The end of a drone's landing leg needs a foot that grips and protects both tube and ground.

- Datum: the centre of the tube's cut end, 13 mm above level ground.
- Leg: aluminium tube, 28 mm outside and 26 mm inside, cut square. It rises from the ground at 51°.
- Load: 95 N upward when the loaded aircraft stands, up to 330 N in a hard landing.
- It must stay on when the aircraft is dragged or lifted, and the tube may not be drilled.
- Surfaces: tarmac, gravel, wet grass, a steel trailer deck.
- Weather: -15 to 50 °C, sun and rain.
- Quantity: 400 a year.

Grip, cushioning and weather call for rubber, and EPDM stands sun and cold. At 400 a year a simple compression mould pays.

The foot is a sleeve with a 28.1 mm bore that runs 52 mm up the tube. This gives a long glued joint without a hole in the leg. Outside it tapers slightly, from about 41 mm at the bottom to 38 mm at the top, so it leaves the mould; the top edge is rounded by 2 mm.

The sole is cut at the leg's slant and lies flat on the ground. The tube's lowest edge then still has about 4 mm of rubber under it. Below the tube's end the bore narrows to 23 mm, and this ledge carries the whole ring of the tube. In a hard landing it sees 330 N × 0.78 / 85 mm² = 3 MPa. The 23 mm hollow ends 4 mm above the ground.

The model, in build123d:

```python
"""Foot. A sleeve along z, cut at a slant by the floor; z = 0 is the leg's end."""

from build123d import *

UP, DOWN = (Align.CENTER, Align.CENTER, Align.MIN), (Align.CENTER, Align.CENTER, Align.MAX)
LEG_D = 28
LEG_PATH = [(222, 655), (246, 597), (381, 563), (497, 184), (634, 13)]  # the leg's line: out from the aircraft's middle, up from the ground
FOOT_D, FOOT_L, FOOT_HOLLOW, FOOT_SOLE = 41, 52, 23, 4


def along_leg(start, end):
    """A frame at start whose z runs along the leg toward end."""
    return Location(Plane((start[0], 0, start[1]), x_dir=(0, 1, 0), z_dir=(end[0] - start[0], 0, end[1] - start[1])))


LEG_END = along_leg(LEG_PATH[-1], LEG_PATH[-2])

with BuildPart() as foot:
    with Locations((0, 0, FOOT_L)):
        Cone(FOOT_D / 2, FOOT_D / 2 - 1.5, FOOT_L + 40, align=DOWN)
    fillet(foot.edges().filter_by(GeomType.CIRCLE).sort_by(Axis.Z)[-1], 2)
    split(bisect_by=Plane(LEG_END.inverse()))
    Cylinder(LEG_D / 2 + 0.05, FOOT_L, align=UP, mode=Mode.SUBTRACT)
    add(split(Cylinder(FOOT_HOLLOW / 2, FOOT_L, mode=Mode.PRIVATE), Plane(LEG_END.inverse()).offset(FOOT_SOLE), mode=Mode.PRIVATE), mode=Mode.SUBTRACT)

result = foot.part
```
